This lid closes a drone's battery case (rim at z 20.15, about 30 mm wide, y −6.3 to 48.5; datum on the floor amid the rotors, y to the tail) and holds the pack in the drone against a 15 N pull, until a thumb frees it; 200,000 a year. The drone's deck, z 21 to 21.7, has a slot 10.2 mm wide, open to the tail, where a gate from x −6.6 to 8.5 and up to z 24.4 pierces a wall with its inner face at y 47.7. Screws of 1.4 mm enter the case at (±9.8, −2.4), through a board with its top at z 16.8, and at (±8, 44), onto bosses at z 18.55; a 6.4 × 5 mm connector rises from y 2.4, a charge light shines at (10.6, 13.6), and foam on the cell, 19 × 22 mm about y 27, stands to z 17.1. The pack must not enter reversed.

The lid needs a spring that bends at every battery change, and PP stands repeated flexing. It is injection moulded as a 0.7 mm plate on a grid of ribs.

Four hooks pass up through the slot and reach 1.1 mm over its edges, with 0.15 mm of play. Their fronts are pointed and their lips ramped, to find the slot. Windows under the lips let the mould form them without slides.

The latch is a tongue 6 mm wide and 2.2 mm thick, rooted at y 32. Its barb bites 1.2 mm behind the tail wall, about 15 mm from the root, so freeing it strains the root by 1.5 × 2.2 × 1.2 / 15² = 1.8%. A 15 N pull bears on the barb with 15 / (6 × 1.2) = 2.1 MPa, and tends to lift it further into its catch.

The ribs carry these loads to the rim and rear screws. They also press the foam by 1 mm, which steadies the cell. Beside the latch, fillers close the gate; the left one reaches x 8.3, the right one 6.2, so a reversed pack won't enter.

The part in build123d (millimetres):

```python
"""Battery lid."""

import functools
import math
from build123d import *

THIN = 0.7  # PP mouldings: shell, frame, cowl and battery
DRAFT, BOSS_DRAFT, SHUT_DRAFT = 0.6, 0.9, 3  # walls and ribs; bosses and bores; edges of openings, where the mould's halves shut on each other
LEAN, TAPER, SHUT = (math.tan(math.radians(a)) for a in (DRAFT, BOSS_DRAFT, SHUT_DRAFT))
FLOOR_Z = 21
SPLIT_Z = 27
DECK_Z = 29
HULL = [
    (-58, 13.7, 42.8, 11.3, 46.3, 47.2, 25.2),
    (-52, 14.0, 42.9, 11.3, 46.3, 47.2, 25.2),
    (-47, 14.2, 43.0, 11.3, 46.3, 47.2, 23.9),
    (-36, 14.7, 42.4, 11.4, 46.2, 47.1, 16.4),
    (-29, 15.0, 40.5, 11.5, 46.0, 47.0, 11.9),
    (-24, 15.2, 35.7, 11.6, 45.7, 46.7, 8.8),
    (-19, 15.4, 30.7, 11.6, 45.3, 46.3, 6.7),
    (-9, 15.7, 28.6, 11.6, 44.2, 45.3, 5.9),
    (3, 15.8, 28.2, 11.5, 42.7, 43.8, 5.9),
    (15, 15.7, 28.0, 11.3, 40.6, 41.8, 5.9),
    (29, 15.1, 27.8, 10.7, 37.3, 38.5, 5.9),
    (40, 14.4, 27.7, 10.0, 34.3, 35.5, 5.9),
    (51, 13.1, 27.6, 9.2, 31.2, 32.3, 5.9),
]
BELLY_LEAN = 5.5
BELLY_R = 1.6
TAIL_Y, TAIL_R, TAIL_CUT = 48.5, 57, ((44.3, 5.9), (49, 12.5))  # the tail's face
CLEAR_D = 1.6
WELL_D = 3
SEAT_T = 0.9
BOARD_T = 0.8
CHARGE_Z = 16
PACK_Y = -6.3
PACK_TOP_Z = 20.85
BAY_X = 5.1
BAY_Z = 24.4
KEY_X = 8.3  # the gate is wider on the left, for the pack's key
HOOKS_Y, HOOK_L, HOOK_REACH, HOOK_T, HOOK_RAMP = (13, 38.5), 6, 1.3, 1.2, 0.7
LATCH_W = 6
LATCH_T = 2.2
LATCH_ROOT_Y = 32
LATCH_Y = 45.3
LATCH_BARB = 1.2
LATCH_SLIT, LID_RIBS_Y, LID_RIB_X, LID_RIB_T = 0.95, (17, LATCH_ROOT_Y - 0.6), 12.8, 0.75
THUMB_Z, THUMB_T = BAY_Z - 0.2, 1.3  # the latch's thumb piece
PACK_SCREWS, PACK_TAIL_SCREWS = [(x, -2.4) for x in (-9.8, 9.8)], [(x, 44) for x in (-8, 8)]
CELL_T = 7.5
CONTACT_W = 6.4
CONTACT_Y = 2.4
CONTACT_L = 5
CHARGE_LIGHT, LIGHT_HOLE_D = (10.6, 13.6), 1.4
LID_Z = PACK_TOP_Z - THIN
CELL_Z = HULL[-1][6] + THIN
CHARGE_TOP = CHARGE_Z + BOARD_T


def along(rows, at):
    """The row between the given ones, on curves that never overshoot them."""
    steps = [b[0] - a[0] for a, b in zip(rows, rows[1:])]
    rates = [[(v - u) / h for u, v in zip(a, b)] for a, b, h in zip(rows, rows[1:], steps)]
    slopes = [rates[0], *([2 * p * q / (p + q) if p * q > 0 else 0 for p, q in zip(a, b)] for a, b in zip(rates, rates[1:])), rates[-1]]
    k = max([0, *(i for i in range(len(steps)) if rows[i][0] <= at)])
    t, h = (at - rows[k][0]) / steps[k], steps[k]
    return [(1 + 2 * t) * (1 - t) ** 2 * a + t * (1 - t) ** 2 * h * p + t * t * (3 - 2 * t) * b + t * t * (t - 1) * h * q
            for a, b, p, q in zip(rows[k], rows[k + 1], slopes[k], slopes[k + 1])]


def stations(first, last, count):
    return [first + (last - first) * k / (count - 1) for k in range(count)]


def inset(points, walls):
    """A line of points moved to its left, each leg by its wall."""
    legs = []
    for (x0, z0), (x1, z1), wall in zip(points, points[1:], walls):
        size = math.hypot(x1 - x0, z1 - z0)
        nx, nz = (z0 - z1) / size, (x1 - x0) / size
        legs.append((nx, nz, nx * x0 + nz * z0 + wall))
    ends = [(p[0] + leg[0] * wall, p[1] + leg[1] * wall) for p, leg, wall in ((points[0], legs[0], walls[0]), (points[-1], legs[-1], walls[-1]))]
    corners = [((c * e - b * f) / (a * e - b * d), (a * f - c * d) / (a * e - b * d)) for (a, b, c), (d, e, f) in zip(legs, legs[1:])]
    return [ends[0], *corners, ends[1]]


def curve(y, *points):
    """A line or a conic across the fuselage at y."""
    points = [(x, y, z) for x, z in points]
    return Edge.make_line(*points) if len(points) == 2 else Edge.make_bezier(*points)


def flipped(*points):
    return [(-x, z) for x, z in reversed(points)]


def pin(d, z0, z1, at=(0, 0)):
    """A drafted boss or hole, d across at z1 and wider towards its root at z0."""
    return Solid.make_cone(d / 2 + abs(z1 - z0) * TAPER, d / 2, abs(z1 - z0), Plane((*at, z0), z_dir=(0, 0, z1 - z0)))


def rod(d, start, end):
    return Solid.make_cylinder(d / 2, (Vector(end) - Vector(start)).length, Plane(start, z_dir=Vector(end) - Vector(start)))


def brick(x0, x1, y0, y1, z0, z1):
    return Solid.make_box(abs(x1 - x0), abs(y1 - y0), abs(z1 - z0), Plane((min(x0, x1), min(y0, y1), min(z0, z1))))


def prismoid(*rings):
    """Flat faces through outlines whose sides are parallel."""
    sides = [[a[k - 1], a[k], b[k], b[k - 1]] for a, b in zip(rings, rings[1:]) for k in range(len(a))]
    return Solid(Shell([Face(Wire.make_polygon(points)) for points in (rings[0], rings[-1], *sides)])).fix()


def rib(x0, x1, y0, y1, z0, z1, lean=LEAN):
    """A drafted rib or pocket, of these sizes at z1 and wider towards its root at z0."""
    (x0, x1), (y0, y1) = sorted((x0, x1)), sorted((y0, y1))
    root, tip = ([(x0 - g, y0 - g, z), (x1 + g, y0 - g, z), (x1 + g, y1 + g, z), (x0 - g, y1 + g, z)] for z, g in ((z0, abs(z1 - z0) * lean), (z1, 0)))
    return prismoid(root, tip)


def across(points, x0, x1):
    """A side view (y, z), drawn out from x0 to x1."""
    return Solid.extrude(Face(Wire.make_polygon([(x0, y, z) for y, z in points])), (x1 - x0, 0, 0))


def turned(points, angle=360):
    """An outline (r, z), turned about z."""
    return Solid.revolve(Face(Wire.make_polygon([(r, 0, z) for r, z in points])), angle, Axis.Z)


def belly_section(y, wall=0.0):
    _, half, *_, keel = along(HULL, y)
    lean = math.tan(math.radians(BELLY_LEAN))
    side = lambda z: (half - (SPLIT_Z - z) * lean, z)
    steep = math.hypot(1, along(HULL, y + 0.5)[6] - along(HULL, y - 0.5)[6])
    _, corner, top = inset([(0, keel), side(keel), side(DECK_Z + wall)], [wall * steep, wall])
    toe, heel = (corner[0] - BELLY_R + wall, corner[1]), (corner[0] + (BELLY_R - wall) * lean, corner[1] + BELLY_R - wall)
    return Wire([curve(y, *flipped(toe), toe), curve(y, toe, corner, heel), curve(y, heel, top), curve(y, top, *flipped(top)),
                 curve(y, *flipped(heel, top)), curve(y, *flipped(toe, corner, heel))])


def tail(wall, far_z):
    """What lies ahead of the curved tail, with draft from the seam towards far_z."""
    lean, r = math.tan(math.radians(1.5)) * math.copysign(1, far_z - SPLIT_Z), TAIL_R - wall
    near_z = SPLIT_Z - math.copysign(10, far_z - SPLIT_Z)
    return Pos(0, TAIL_Y - TAIL_R) * turned([(0, near_z), *((r - (z - SPLIT_Z) * lean, z) for z in (near_z, far_z)), (0, far_z)]).rotate(Axis.Z, -45)


@functools.cache
def belly(wall):
    """The lower fuselage with the battery, solid; with a wall, the room inside it."""
    (y0, z0), (y1, z1) = TAIL_CUT
    slope = inset([(2 * y0 - y1, 2 * z0 - z1), (3 * y1 - 2 * y0, 3 * z1 - 2 * z0)], [wall])
    with BuildPart() as body:
        add(Solid.make_loft([belly_section(y, wall) for y in stations(HULL[0][0], HULL[-1][0], 38)]))
        add(tail(wall, 0), mode=Mode.INTERSECT)
        add(across([*slope, (70, 0)], -20, 20), mode=Mode.SUBTRACT)
    return body.part


PACK_TAIL_Z = LID_Z - 1.6  # top of the rear bosses
PAD_T = 3
PAD_SQUEEZE = 1


def pack(wall, top):
    y = PACK_Y + wall
    with BuildPart() as body:
        add(belly(wall))
        add(across([(y, top), (y + top * LEAN, 0), (60, 0), (60, top)], -20, 20), mode=Mode.INTERSECT)
    return body.part


def lid_wells():
    return [pin(WELL_D, PACK_TOP_Z + 1, z + SEAT_T, at) for z, places in ((CHARGE_TOP, PACK_SCREWS), (PACK_TAIL_Z, PACK_TAIL_SCREWS)) for at in places]


HOOK_X, HOOK_Z = BAY_X - 0.2, FLOOR_Z + THIN + 0.15  # outside of a hook's stem, underside of its lip


def lid_windows():
    """Under the hooks, whose lips are ramped in front, and under the latch's thumb piece, so that they draw."""
    side_view = lambda y0, y1: [(y0, LID_Z - 1), (y0, HOOK_Z + HOOK_RAMP), (y0 + 2, HOOK_Z), (y1, HOOK_Z), (y1, LID_Z - 1)]
    return [*(across(side_view(y - HOOK_L / 2 - 0.1, y + HOOK_L / 2 + 0.1), side * HOOK_X, side * (HOOK_X + HOOK_REACH + 0.1)) for side in (1, -1) for y in HOOKS_Y),
            brick(-LATCH_W / 2 - 0.5, LATCH_W / 2 + 0.5, LATCH_Y, 55, LID_Z - 1, THUMB_Z - THUMB_T)]


barb_y, riser_y, under, slit_x = TAIL_Y - 1.35, LATCH_Y - 1.8, PACK_TOP_Z - LATCH_T, LATCH_W / 2 + LATCH_SLIT
rib_x, rib_z, tail_y = (slit_x + HOOK_X) / 2, CELL_Z + CELL_T + PAD_T - PAD_SQUEEZE, PACK_TAIL_SCREWS[0][1]
hook = [(slit_x, -HOOK_L / 2 + 0.6), (slit_x + 0.4, -HOOK_L / 2), (HOOK_X + 0.3, -HOOK_L / 2), (HOOK_X + HOOK_REACH, 1 - HOOK_L / 2), (HOOK_X + HOOK_REACH, HOOK_L / 2), (slit_x, HOOK_L / 2)]
with BuildPart() as lid:
    add(pack(0, PACK_TOP_Z))
    split(bisect_by=Plane.XY.offset(LID_Z))
    # A grid of ribs carries the latch's root and the hooks to the rim and the tail screws, and bears on the cell's pad
    add([rib(-LID_RIB_X, LID_RIB_X, y - LID_RIB_T / 2, y + LID_RIB_T / 2, LID_Z + 0.2, rib_z) for y in LID_RIBS_Y])
    add(across([(LATCH_ROOT_Y - 6, LID_Z + 0.2), (LATCH_ROOT_Y - 3, under), (LID_RIBS_Y[1], under), (LID_RIBS_Y[1], LID_Z + 0.2)], -rib_x, rib_x))
    for side, gate_x in ((1, KEY_X), (-1, HOOK_X + HOOK_REACH)):
        add(rib(side * (rib_x - LID_RIB_T / 2), side * (rib_x + LID_RIB_T / 2), LID_RIBS_Y[0], tail_y + 0.6, LID_Z + 0.2, rib_z))
        add(rib(side * rib_x, side * 6.2, tail_y - 0.5, tail_y + 0.5, LID_Z + 0.2, PACK_TAIL_Z + 0.1))
        add(brick(side * LATCH_W / 2, side * slit_x, LATCH_ROOT_Y, 55, LID_Z, PACK_TOP_Z), mode=Mode.SUBTRACT)  # frees the latch
        for y in HOOKS_Y:
            with BuildSketch(Plane.XY.offset(LID_Z)):  # the pointed front leads into the slot
                Polygon(*[(side * x, y + dy) for x, dy in hook][::side], align=None)
            extrude(amount=HOOK_Z + HOOK_T - LID_Z)
        add(rib(side * (slit_x + 0.1), side * gate_x, TAIL_Y - 1.5, TAIL_Y - 0.3, LID_Z, THUMB_Z))  # fills the gate; the wider one is the key that stops a pack offered back to front
        for y0, y1 in ((0, 14), (33, 38)):  # lips locate the lid in the case
            x = along(HULL, y1)[1] - (SPLIT_Z - LID_Z + 1.2) * math.tan(math.radians(BELLY_LEAN)) - THIN - 0.1
            add(rib(side * (x - THIN), side * x, y0, y1, LID_Z + 0.2, LID_Z - 1.2))
    add(across([(riser_y, PACK_TOP_Z - 0.1), (LID_RIBS_Y[1], PACK_TOP_Z - 0.1), (LID_RIBS_Y[1], under), (LATCH_Y, under),
                (LATCH_Y, THUMB_Z - THUMB_T), (TAIL_Y + 1.3, THUMB_Z - THUMB_T), (TAIL_Y + 1.3, THUMB_Z), (barb_y, THUMB_Z),
                (barb_y, BAY_Z + LATCH_BARB), (barb_y - 0.6, BAY_Z + LATCH_BARB), (riser_y + 0.05, THUMB_Z - 0.2)], -LATCH_W / 2, LATCH_W / 2))  # the latch; its barb catches behind the tail wall
    add(lid_windows(), mode=Mode.SUBTRACT)
    add([pin(WELL_D + 2 * THIN, LID_Z + 0.2, z, at) for z, places in ((CHARGE_TOP, PACK_SCREWS), (PACK_TAIL_Z, PACK_TAIL_SCREWS)) for at in places])
    add(lid_wells(), mode=Mode.SUBTRACT)
    add([rod(CLEAR_D, (*at, CHARGE_Z), (*at, LID_Z)) for at in PACK_SCREWS + PACK_TAIL_SCREWS], mode=Mode.SUBTRACT)
    add(brick(-CONTACT_W / 2 - 0.15, CONTACT_W / 2 + 0.15, CONTACT_Y - 0.15, CONTACT_Y + CONTACT_L + 0.15, LID_Z, PACK_TOP_Z), mode=Mode.SUBTRACT)
    add(rod(LIGHT_HOLE_D, (*CHARGE_LIGHT, LID_Z), (*CHARGE_LIGHT, PACK_TOP_Z)), mode=Mode.SUBTRACT)  # shows the charge light

result = lid.part
```
